Under the saddle of a track carriage, a drive pinion of 66 mm outside diameter meshes with a rack and with a felt oiling pinion of 60 mm, and fingers and dirt must be kept from both. Measured from the drive pinion's axis, the rack's tooth tips lie 27 mm to one side and the felt's axis 57 mm to the other; everything hangs within 58 mm of the saddle's flat underside, and an oil tube comes to the felt from below. A fixed trough wall passes 96 mm away on the felt's side, the saddle ends 84 mm away along the track, and another oil tube passes about 65 mm away the opposite way; we need 150 a year.

A wall on three sides keeps off what comes from the sides; the rack and the bed it lies on fill most of the fourth, and the oil tube needs the bottom open. That does not keep every finger out: one can still reach up from below, or in over the rack, whose top lies 12 mm under the saddle. So the fence round the robot's cell has to keep people away while the carriage runs, and the drive must be locked off before anyone reaches under the saddle. Nor does it keep out all dirt: what settles on the open rack rides in on the teeth, so they must be wiped regularly, with the drive locked off. I fold it from one strip of 2.66 mm S235 as a U, 60 mm deep, and weld its edge to the saddle. The depth just covers the lowest fitting.

The back is set 91 mm from the pinion's axis. That leaves 2.7 mm to the felt inside and about 4 mm to the trough wall outside, so there is no room to move it either way. The legs end 24 mm towards the rack, 3 mm short of its teeth. Lengthwise the legs stand at −78 and +60 mm. The pinions alone would allow a narrower U, but legs this long need that width for the brake's punch to get between them. The folded piece is tumbled, so no sharp edge meets a hand.

The part in build123d (millimetres):

```python
"""Pinion guard.

x points up, with the saddle's underside at x = 30; y runs along the track, and z from the drive pinion's axis towards the felt.
"""

from dataclasses import dataclass
from functools import cache
from build123d import *

@dataclass(frozen=True)
class Folded:
    """Sheet bent along x. corners: (y, z) of the middle of its thickness."""
    corners: list
    thickness: float
    radius: float
    length: float

    def solid(self):
        with BuildPart(mode=Mode.PRIVATE) as sheet:
            with BuildSketch(Plane.YZ):
                with BuildLine():
                    FilletPolyline(*self.corners, radius=self.radius + self.thickness / 2)
                trace(line_width=self.thickness)
            extrude(amount=self.length / 2, both=True)
        return sheet.part


MODULE = 3
PINION_TEETH = 20
SHEET = 2.66
FELT_TEETH = 18
FELT_Y = MODULE * (PINION_TEETH + FELT_TEETH) / 2
GUARD_X, GUARD_OPEN, GUARD_BACK = (-78, 60), -24, FELT_Y + 34  # round both pinions, and wide enough for the brake's punch; its legs end 3 short of the rack's teeth
PINION_GUARD = Folded([(GUARD_X[0], GUARD_OPEN), (GUARD_X[0], GUARD_BACK), (GUARD_X[1], GUARD_BACK), (GUARD_X[1], GUARD_OPEN)], SHEET, 3, 60)


@cache
def make_pinion_guard():
    with BuildPart() as guard:
        add(PINION_GUARD.solid())
    return guard.part


result = make_pinion_guard()
```
